We need the backbone of a hot-swap drive tray, which also screens radio noise; 300,000 a year. Datum: x from the tray's middle, y back from its front, z up from the lower rail's outer face.

- Drive: 69.6 to 70.1 wide, bottom at x 7.4, front at y 15.35, M3 side holes at x 4.4, y 25.2 and 101.8.
- Plastic rails outside it, inner faces at z 1.4 and 72.7. Three 1.5 mm pegs each (x/y 0.5/18.8, -0.2/108.8, 4.4/108.8 below; 4.4/19.2, 4.4/63, 4.4/108.2 above), each in a conical seat 0.5 deep and 4 across; heads must miss the drive. The lower rail also has a 0.8 mm pip at 4.8/21.
- Bezel: back at y 10.5; 2.2 mm studs at x 0, z 11.4, 31.6, 48.6, 67.4; foot 13.2 wide; cheeks rebated outside for the frame's flanges, to 13.6 across, from y 3.8 back, z 12.1 to 69.1.
- A 2 mm pin at y 5, z 5.2 pulls forward with 320 N. A 5 mm lug swings below it, back to y 13.
- Spring, 3.2 inside, at z 59.5.
- Air passes at z 16 to 47, 10.8 wide; holes 5 mm at most.

The rails leave 71.3 mm and the widest drive takes 70.1, so each leg has 0.6 mm. I use 0.5 mm stainless 304, which leaves the drive 0.2 mm. At this volume a progressive die makes the whole U.

- Two ears rise from the lower leg, outside the bezel's foot, and hold the pin in 2.1 mm holes. The 320 N goes into the leg and not through the plastic studs.
- A notch 5.6 mm wide clears the lug.
- The web has hexagonal holes, 3.2 mm across flats and 3.6 across the rounded corners. Their 0.6 mm bridges are 1.2 thicknesses, which the punches need.
- The peg holes sit in dimples 0.5 mm deep, which hide the heads from the drive.
- A tab on each leg, 8 mm high, carries the drive's bottom while the screws go in. The rear screw holes are slots.
- A drawn collar, 2.8 mm across, centres the spring.

The model, in FreeCAD:

```python
"""Frame."""

import math
import FreeCAD as App
import Part
from FreeCAD import Vector

DRIVE_GAP = 70.3
DRIVE_BOTTOM = 7.4
HOLE_UP, HOLE_Y, HOLE_PITCH = 3, 25.2, 76.6
SCREW_X, SCREW_Y = DRIVE_BOTTOM - HOLE_UP, (HOLE_Y, HOLE_Y + HOLE_PITCH)
SCREW_HOLE = 3.2
SLOT_PLAY = 0.6  # the rear holes of legs and rails are slots
BEZEL_D = 10.5
FLOOR_Y = 8.5
VENT_W = 10.8
VENT_MID = 31.6
STUD_Z = (11.4, VENT_MID, 48.6, 67.4)
STUD_HOLE = 2.45
SHEET, SHEET_R = 0.5, 0.5
HINGE_RAIL_T = 1.4
LEG_Z = (HINGE_RAIL_T + SHEET, HINGE_RAIL_T + SHEET + DRIVE_GAP)
WEB_BACK = BEZEL_D + SHEET
WEB_Z = (LEG_Z[0] + SHEET_R, LEG_Z[1] - SHEET_R)
LEG_Y = (WEB_BACK + SHEET_R, 113)
LEG_X, LEG_FAR_X, LEG_FLARE_Y = DRIVE_BOTTOM - SHEET_R, (-2.7, -4.2), (15.8, 16.8, 22)
FLANGE_X, FLANGE_Y, FLANGE_Z = 6.9, 4, (12.4, 68.8)
FORK_X, FORK_R, FORK_Y, FORK_TOP, FORK_HOLE = 6.7, 2, (11.8, 15), 8.4, 2.1
ROOT_X = (FORK_X - SHEET_R, 5.4)
TAB_Y, TAB_ROOT, TAB_TIP, TAB_H = 25.6, 7.4, 3.4, 8
CELL, CELL_PITCH, CELL_ROWS = 3.2, 3.8, 4
NOTCH_W, NOTCH_Y, NOTCH_Z = 5.6, 13.5, 5.6  # clears the lever's lug
POST_HOLE, POST_H = 2.3, 0.8  # a collar that stands in the button spring
PEG_HOLE = 1.75
DIMPLE_D = 2.8
DIMPLE_H = 0.5
HINGE_PEGS, PIP, PIP_D = ((0.5, 18.8), (-0.2, 108.8), (SCREW_X, 108.8)), (4.8, 21), 1
BUTTON_PEGS = ((SCREW_X, 19.2), (SCREW_X, 63), (SCREW_X, 108.2))
RAIL_Z = LEG_Z[1] + SHEET
TIP_L = 4
TIP_TAPER = 0.5
TIP_NOTCH = (5, 0.9)
TIP_R = 0.8
BOW_Y = 40
BOW_L = 21
BOW_H = 1
HINGE = (5, 5.2)
PIVOT = (9.3, 52.2)
SPRING_Z = 7.3

half = SHEET / 2
flange, fork = FLANGE_X + half, FORK_X + half
aisle = Vector(0, -1, 0)


def front(y, points):
    """Points across the tray at depth y."""
    return [Vector(x, y, z) for x, z in points]


def both_sides(points):
    """An outline from its right half."""
    return [*points, *[(-x, y) for x, y in reversed(points)]]


def plate(corners, way):
    """A flat piece from its corners, as thick as way is long."""
    return Part.Face(Part.makePolygon([*corners, corners[0]])).extrude(way)


def strip(path, way):
    """A strip that is bent along its middle line, always to the same side."""
    ways = [(b - a).normalize() for a, b in zip(path, path[1:])]
    bends = [(p + (v - u) * (SHEET_R + half), u, v) for p, u, v in zip(path[1:], ways, ways[1:])]
    start, end = ways[1] * half, ways[-2] * half
    edges = []

    # Outside of the bends
    p = path[0] - start
    r = SHEET_R + SHEET
    for centre, u, v in bends:
        a, b = centre - v * r, centre + u * r
        edges.append(Part.makeLine(p, a))
        edges.append(Part.Arc(a, centre + (u - v) * (r / math.sqrt(2)), b).toShape())
        p = b
    edges.append(Part.makeLine(p, path[-1] + end))

    # Inside, on the way back
    p = path[-1] - end
    edges.append(Part.makeLine(path[-1] + end, p))
    r = SHEET_R
    for centre, u, v in reversed(bends):
        a, b = centre + u * r, centre - v * r
        edges.append(Part.makeLine(p, a))
        edges.append(Part.Arc(a, centre + (u - v) * (r / math.sqrt(2)), b).toShape())
        p = b
    edges.append(Part.makeLine(p, path[0] + start))
    edges.append(Part.makeLine(path[0] + start, path[0] - start))
    return Part.Face(Part.Wire(edges)).extrude(way)


def fork_ear(x):
    """An ear of the hinge fork, from the end of its bend."""
    x -= half
    top, middle, bottom = [
        Vector(x, HINGE[0] + FORK_R * math.cos(math.radians(a)), HINGE[1] + FORK_R * math.sin(math.radians(a)))
        for a in (110, 186, 262)
    ]
    outline = Part.makePolygon([
        bottom,
        Vector(x, FORK_Y[0], WEB_Z[0]),
        Vector(x, FORK_Y[1], WEB_Z[0]),
        Vector(x, FORK_Y[1], WEB_Z[0] + 1),
        Vector(x, FORK_Y[0], FORK_TOP),
        Vector(x, FLOOR_Y, FORK_TOP),
        top,
    ])
    ear = Part.Face(Part.Wire([Part.Arc(top, middle, bottom).toShape(), *outline.Edges])).extrude(Vector(SHEET, 0, 0))
    return ear.cut(Part.makeCylinder(FORK_HOLE / 2, SHEET, Vector(x, *HINGE), Vector(1, 0, 0)))


def cells():
    """The honeycomb's holes, as corner lists; the outer ones end at the vent's edge."""
    found = []
    corner = CELL / 2 / math.cos(math.radians(30))
    slope = math.tan(math.radians(30))
    for row in range(-CELL_ROWS, CELL_ROWS + 1):
        for column in ((-1.5, -0.5, 0.5, 1.5) if row % 2 else (-1, 0, 1)) if row else ():
            x, z = column * CELL_PITCH, VENT_MID + row * CELL_PITCH * math.cos(math.radians(30))
            if abs(column) > 1:
                side, inner = column / 1.5, abs(x) - CELL / 2
                corners = [
                    (side * u, z + way * (CELL / 2 + u - inner) * slope)
                    for u, way in ((inner, -1), (VENT_W / 2, -1), (VENT_W / 2, 1), (inner, 1))
                ]
            else:
                corners = [
                    (x + corner * math.sin(math.radians(60 * k)), z + corner * math.cos(math.radians(60 * k)))
                    for k in range(6)
                ]
            found.append(corners)
    return found


def rail_tip(left, right, end):
    """A leg's tapered and notched end, from right to left."""
    mid, (width, depth) = (left + right) / 2, TIP_NOTCH
    return [(right, end - TIP_L), (right - TIP_TAPER, end), (mid + width / 2, end), (mid + width / 2 - depth, end - depth),
            (mid - width / 2 + depth, end - depth), (mid - width / 2, end), (left + TIP_TAPER, end), (left, end - TIP_L)]


def leg(n, middle):
    """The flat of the hinge leg (0) or the button leg (1), out to where the bends of its tab and ears begin."""
    root, far = ROOT_X[n], LEG_FAR_X[n]
    bottom, up = middle - half, Vector(0, 0, SHEET)
    outline = [(-root, LEG_Y[0]), (root, LEG_Y[0]), (root, LEG_FLARE_Y[0]), (LEG_X, LEG_FLARE_Y[1]),
               *rail_tip(far, LEG_X, LEG_Y[1]), (far, LEG_FLARE_Y[2]), (-root, LEG_FLARE_Y[0])]
    flat = plate([Vector(x, y, bottom) for x, y in outline], up)
    flat = flat.makeFillet(
        TIP_R, [e for e in flat.Edges if e.BoundBox.ZLength > half and e.CenterOfMass.y > LEG_Y[1] - 1]
    )
    if n == 0:
        # The bulge on the leg's edge
        a, b = Vector(far, BOW_Y - BOW_L / 2, bottom), Vector(far, BOW_Y + BOW_L / 2, bottom)
        bow = Part.Arc(a, Vector(far - BOW_H * 0.6, BOW_Y, bottom), b).toShape()
        flat = flat.fuse(Part.Face(Part.Wire([bow, Part.makeLine(b, a)])).extrude(up))
    return flat


def tab(middle_x, turn, inward):
    """A drive tab, from the end of its bend."""
    outline = both_sides([(TAB_ROOT / 2, 0), (TAB_ROOT / 2, 1.5), (TAB_TIP / 2, TAB_H - SHEET_R)])
    flat = plate([Vector(middle_x - half, TAB_Y + y, turn + inward * h) for y, h in outline], Vector(SHEET, 0, 0))
    return flat.makeFillet(
        0.4, [e for e in flat.Edges if e.BoundBox.XLength > half and abs(e.CenterOfMass.z - turn) > TAB_H - 1]
    )


def dimple(top, place, way):
    return Part.makeCone(top / 2 + DIMPLE_H, top / 2, DIMPLE_H, place, way)


# Web with its honeycomb, the flanges that lie in the bezel's cheeks, and the button spring's collar
flange_root = FLANGE_X - SHEET_R
frame = plate(
    front(WEB_BACK, both_sides([(ROOT_X[0], WEB_Z[0]), (ROOT_X[0], FLANGE_Z[0]), (flange_root, FLANGE_Z[0]),
                                (flange_root, FLANGE_Z[1]), (ROOT_X[1], FLANGE_Z[1]), (ROOT_X[1], WEB_Z[1])])),
    aisle * SHEET,
)
frame = frame.fuse(
    strip(
        [Vector(x, y, FLANGE_Z[0]) for x, y in (
            (-flange, FLANGE_Y), (-flange, BEZEL_D + half), (flange, BEZEL_D + half), (flange, FLANGE_Y))],
        Vector(0, 0, FLANGE_Z[1] - FLANGE_Z[0]),
    )
)
frame = frame.fuse(
    Part.makeCylinder((POST_HOLE + SHEET) / 2, POST_H, Vector(0, BEZEL_D, PIVOT[1] + SPRING_Z), aisle)
)
holes = []
for cell in cells():
    hole = plate(front(WEB_BACK, cell), aisle * (SHEET + POST_H))
    holes.append(hole.makeFillet(SHEET / 2, [e for e in hole.Edges if e.BoundBox.YLength > SHEET]))
for z in STUD_Z:
    holes.append(Part.makeCylinder(STUD_HOLE / 2, SHEET + POST_H, Vector(0, WEB_BACK, z), aisle))
holes.append(Part.makeCylinder(POST_HOLE / 2, SHEET + POST_H, Vector(0, WEB_BACK, PIVOT[1] + SPRING_Z), aisle))
frame = frame.cut(holes)

for n, (z, inward, places) in enumerate(zip(LEG_Z, (1, -1), (HINGE_PEGS, BUTTON_PEGS))):
    middle, turn = z - inward * half, z + inward * SHEET_R
    # Leg and its bend
    frame = frame.fuse(leg(n, middle))
    frame = frame.fuse(
        strip(
            [Vector(-ROOT_X[n], BEZEL_D + half, turn + inward), Vector(-ROOT_X[n], BEZEL_D + half, middle),
             Vector(-ROOT_X[n], LEG_Y[0] + 1, middle)],
            Vector(2 * ROOT_X[n], 0, 0),
        )
    )
    # Tab that carries the drive's bottom
    frame = frame.fuse(
        strip(
            front(TAB_Y + TAB_ROOT / 2, [(LEG_X - 0.5, middle), (DRIVE_BOTTOM + half, middle),
                                         (DRIVE_BOTTOM + half, turn + inward)]),
            aisle * TAB_ROOT,
        )
    )
    frame = frame.fuse(tab(DRIVE_BOTTOM + half, turn, inward))
    # Dimples that keep the rail's staked heads off the drive
    outward = Vector(0, 0, -inward)
    for x, y in places:
        frame = (
            frame.fuse(dimple(DIMPLE_D, Vector(x, y, z - inward * SHEET), outward))
            .cut(dimple(DIMPLE_D, Vector(x, y, z), outward))
            .cut(Part.makeCylinder(PEG_HOLE / 2, SHEET + DIMPLE_H, Vector(x, y, z), outward))
        )

# Hinge fork
frame = frame.fuse(
    strip(
        front(FORK_Y[1], [(-fork, WEB_Z[0] + 0.5), (-fork, LEG_Z[0] - half),
                          (fork, LEG_Z[0] - half), (fork, WEB_Z[0] + 0.5)]),
        aisle * (FORK_Y[1] - FORK_Y[0]),
    )
)
frame = frame.fuse(fork_ear(fork)).fuse(fork_ear(-fork))

# A round hole for the front screw, a slot for the rear one
frame = frame.cut(Part.makeCylinder(SCREW_HOLE / 2, RAIL_Z, Vector(SCREW_X, SCREW_Y[0], 0)))
left, right = SCREW_X - SCREW_HOLE / 2, SCREW_X + SCREW_HOLE / 2
near, rear = SCREW_Y[1] - SLOT_PLAY / 2, SCREW_Y[1] + SLOT_PLAY / 2
slot = Part.Wire([
    Part.makeLine(Vector(right, near, 0), Vector(right, rear, 0)),
    Part.Arc(Vector(right, rear, 0), Vector(SCREW_X, rear + SCREW_HOLE / 2, 0), Vector(left, rear, 0)).toShape(),
    Part.makeLine(Vector(left, rear, 0), Vector(left, near, 0)),
    Part.Arc(Vector(left, near, 0), Vector(SCREW_X, near - SCREW_HOLE / 2, 0), Vector(right, near, 0)).toShape(),
])
frame = frame.cut(Part.Face(slot).extrude(Vector(0, 0, RAIL_Z)))
frame = frame.cut(Part.makeBox(NOTCH_W, NOTCH_Y, NOTCH_Z, Vector(-NOTCH_W / 2, 0, 0)))
frame = frame.cut(Part.makeCylinder(PIP_D / 2, NOTCH_Z, Vector(*PIP, 0)))

result = frame.removeSplitter()
Part.show(result)
```
